- Job: close the open inner edge of a carriage's front leg, so that the leg becomes a box.
- Neighbours: two parallel leg plates, 8 mm thick and 40 mm apart. Their inner edge is straight and 353 mm long, and rises at 60° to the floor.
- At the top a horizontal beam crosses the end of that edge. At the foot a solid axle block starts 7 mm outboard of the edge's lower corner.
- Load: the wheel pushes up with 8 kN, about 0.2 m to the side of the leg's upper joint. With the leg about 110 mm deep, its edge carries up to 15 kN.
- Painted welded steelwork, wet and dusty.
- 40 a year.

The leg's edge needs a flange that carries 15 kN and welds to both plates.

I use S235 flat bar, 40 × 5 mm. The 40 mm fills the gap between the plates, so the bar lies flush with their edges and a weld runs along each side. Its section is 200 mm², so even if it took the whole edge force the stress would be 15,000 / 200 = 75 MPa.

The length is 346 mm, some 7 mm less than the edge. That lets both ends be sawn square: the top corner stays just under the beam, and the foot stays clear of the axle block. No mitre, bend or hole is needed, so a saw cut makes the whole part.

The model, in build123d:

```python
"""Inner strip."""

import math
from build123d import *

HUB_T = 40
STRIP_T = 5


def edges_through(points, closed=True):
    """Lines through the points (u, v); a third number rounds that corner, or chamfers it if negative."""
    flat, runs = [Vector(p[0], p[1]) for p in points], []
    for k, p in enumerate(points):
        here, size = flat[k], p[2] if len(p) > 2 else 0
        if not size:
            runs.append((here, None, here))
            continue
        back, ahead = (flat[k - 1] - here).normalized(), (flat[(k + 1) % len(flat)] - here).normalized()
        half = math.radians(back.get_angle(ahead)) / 2
        cut = size / math.tan(half) if size > 0 else -size
        a, b = here + back * cut, here + ahead * cut
        runs.append((a, Edge.make_three_point_arc(a, here + (back + ahead).normalized() * (size / math.sin(half) - size), b) if size > 0 else Edge.make_line(a, b), b))
    edges = []
    for k, (_, corner, end) in enumerate(runs):
        edges += [corner] if corner else []
        start = runs[(k + 1) % len(runs)][0]
        if (closed or k < len(runs) - 1) and (start - end).length > 1e-6:
            edges.append(Edge.make_line(end, start))
    return edges


def outline(points, plane=Plane.XY):
    return plane * Face(Wire(edges_through(points)))


def oblong(u0, u1, v0, v1, r=0):
    return [(u0, v0, r), (u1, v0, r), (u1, v1, r), (u0, v1, r)]


def slab(points, plane, thickness, mode=Mode.ADD):
    extrude(outline(points, plane), amount=thickness, dir=plane.z_dir, mode=mode)


def block(x0, x1, y0, y1, z0, z1, r=0, mode=Mode.ADD):
    slab(oblong(*sorted((x0, x1)), *sorted((y0, y1)), r), Plane.XY.offset(min(z0, z1)), abs(z1 - z0), mode)


length = 346

with BuildPart() as p:
    block(0, length, -HUB_T / 2, HUB_T / 2, 0, STRIP_T)

result = p.part
```
